Users of a vacuum gauge head take off its outer cover by hand to reach the parts they clean. Measured from the top face of the head's hexagon nut, 36 mm across flats, the cover encloses ring magnets of 60 mm diameter from 39.8 to 63.8 mm below and ends inside a dish that is 68 mm wide at its floor, 63.8 mm below, while the nut's nose carries a 5/8-24 UNEF thread from 2 to 21 mm above. A coaxial plug screws onto the same nose and its sleeve comes down to 15 mm above the nut; the head may be 80 mm across and reach 70 °C, and the maker, who needs 500 covers a year, has mould tools that only open and shut.

The nose's thread is already there, so the cover screws onto it and needs no fasteners of its own. It is a cup moulded in ABS, 75.8 mm high and 67 mm across at the rim, with 1.5 mm walls and 1° of draft so that it leaves the core. Despite the draft, the magnets keep about 1.6 mm of air all round.

A hub, 20 mm across at its foot, hangs 13 mm deep from the top and seats on the nut. Of its 5/8-24 thread, 11 mm engages, about ten turns. An internal thread would need an unscrewing core, which these tools do not have, so the hole is moulded plain and tapped afterwards. A hole of the thread's full 15.88 mm would leave the tap nothing to cut, so the core pin is 14.8 mm across, which leaves 0.54 mm a side for the thread.

The top lies 13 mm above the nut, 2 mm below the plug's sleeve, so the plug can be screwed fully home. The rim stops 1 mm above the dish's floor. The hub therefore always seats first, and tightening does not press on the thin rim.

The part in build123d (millimetres):

```python
"""Can. Its rim is z = 0 and the nut's top face, on which the hub seats, is z = 62.8.
BASE_Z, CAN_TOP and NUT_TOP are heights on the assembled head, where that face is at 89."""

from math import radians, tan
from build123d import *

BASE_Z = 24
BASE_WALL = 1.2
CAN_D, CAN_TOP, CAN_R, CAN_DRAFT = 67, 102, 3, 1
CAN_WALL = 1.5
HUB_D, HUB_CORE = 20, 14.8  # the hole is moulded at HUB_CORE and tapped 5/8-24 UNEF afterwards
RIM_PLAY = 1
NUT_TOP = 89
MAGNET_Z = BASE_Z + BASE_WALL
CAN_Z, HUB_H = MAGNET_Z + RIM_PLAY, CAN_TOP - NUT_TOP
UP = (Align.CENTER, Align.CENTER, Align.MIN)


def cup(d, height, wall, radius):
    """A drafted cup that stands on its rim."""
    with BuildPart(mode=Mode.PRIVATE) as p:
        Cone(d / 2, d / 2 - height * tan(radians(CAN_DRAFT)), height, align=UP)
        fillet(p.edges().sort_by(Axis.Z)[-1], radius)
        offset(amount=-wall, openings=p.faces().sort_by(Axis.Z)[0])
    return p.part


height = CAN_TOP - CAN_Z
with BuildPart() as p:
    add(cup(CAN_D, height, CAN_WALL, CAN_R))
    with Locations((0, 0, height - HUB_H)):
        Cone(HUB_D / 2, HUB_D / 2 + HUB_H * tan(radians(CAN_DRAFT)), HUB_H - 1, align=UP)
    fillet(p.edges(Select.NEW), 0.8)
    Hole(HUB_CORE / 2)

result = p.part
```
